A treadmill's incline is driven by a screw strut that pushes on the crossbar of a lifting frame. Two of these plates, 30 mm apart, hold the strut's upper pin, a shoulder screw 10 mm in diameter with 40 mm between head and nut. Measured from the pin's axis, the crossbar's rear face is 87 mm ahead and its centre 16 mm below; it is 50 × 50 × 3 mm steel tube, its outer corners rounded to 6 mm. The strut leaves the pin rearward and downward, at 45° with the deck level and 68° at full incline, and pushes with up to 8,000 N and 6,700 N in those positions. Plates are welded on in a jig, indoors use, 100,000 a year.

Each plate takes half the push, 4,000 N, at the end of a long lever. Welded only to the crossbar's rear face, it would bend that 3 mm wall. So the plate ends in a fork whose jaws reach 38 mm along the top and bottom of the tube, and it is welded round three faces. The fork is 50.6 mm wide, 0.3 mm clear on each side, so the plate also finds its own place in the jig.

It is a flat blank of S235, 4.76 mm thick. Two of them and the 30 mm gap make 39.5 mm, just inside the screw's 40 mm shoulder, so the pivot stays free.

The outline deepens from a rounded eye to 78 mm at the fork, following the bending moment. There the stress is about 4,000 × 73/4,830 = 60 MPa, and nearly the same at full incline. Pressure in the 10.4 mm hole is 84 MPa.

The model, in OpenSCAD:

```openscad
// Strut plate. A pair carries the head of the incline motor; each is welded round three faces of the crossbar.

$fn = 96;

PLATE = 4.76;
PIVOT_M10 = 10.4;
STRUT_BAR = [50, 50, 3];
LIFT_BAR = STRUT_BAR;
ACTUATOR_Z = 16;
HEAD_REACH = 87;
FORK = [for (c = [[-7, 14, 10], [38, 14, 4], [38, 0.3, 3], [0, 0.3, 5]])
    [HEAD_REACH + c[0], LIFT_BAR[1] / 2 + c[1], c[2]]];  // one of the jaws round the lift crossbar
STRUT_PLATE = [
    [-16, 16, 15],
    [-16, -13, 15],
    for (s = [-1, 1], i = [0 : 3])
        let (c = FORK[s < 0 ? i : 3 - i])
        [c[0], s * c[1] - ACTUATOR_Z, c[2]]
];

function xy(c) = [c[0], c[1]];
function unit(v) = v / norm(v);

// Arc of radius r that rounds the corner p between its neighbours a and b
function corner_arc(a, p, b, r) =
    let (
        u = unit(a - p),
        v = unit(b - p),
        half = acos(u * v) / 2,
        centre = p + unit(u + v) * r / sin(half),
        start = p + u * r / tan(half) - centre,
        from = atan2(start[1], start[0]),
        turn = sign(cross(v, u)) * (180 - 2 * half),
        steps = ceil($fn * abs(turn) / 360)
    )
    [for (i = [0 : steps])
        let (angle = from + turn * i / steps)
        centre + r * [cos(angle), sin(angle)]];

// Polygon from [x, y, radius] corners
module rounded_polygon(corners) {
    n = len(corners);
    polygon([for (i = [0 : n - 1])
        each corner_arc(
            xy(corners[(i + n - 1) % n]),
            xy(corners[i]),
            xy(corners[(i + 1) % n]),
            corners[i][2]
        )]);
}

module outline() {
    difference() {
        rounded_polygon(STRUT_PLATE);
        circle(d = PIVOT_M10);
    }
}

translate([0, 0, -PLATE / 2])
    linear_extrude(height = PLATE)
        outline();
```
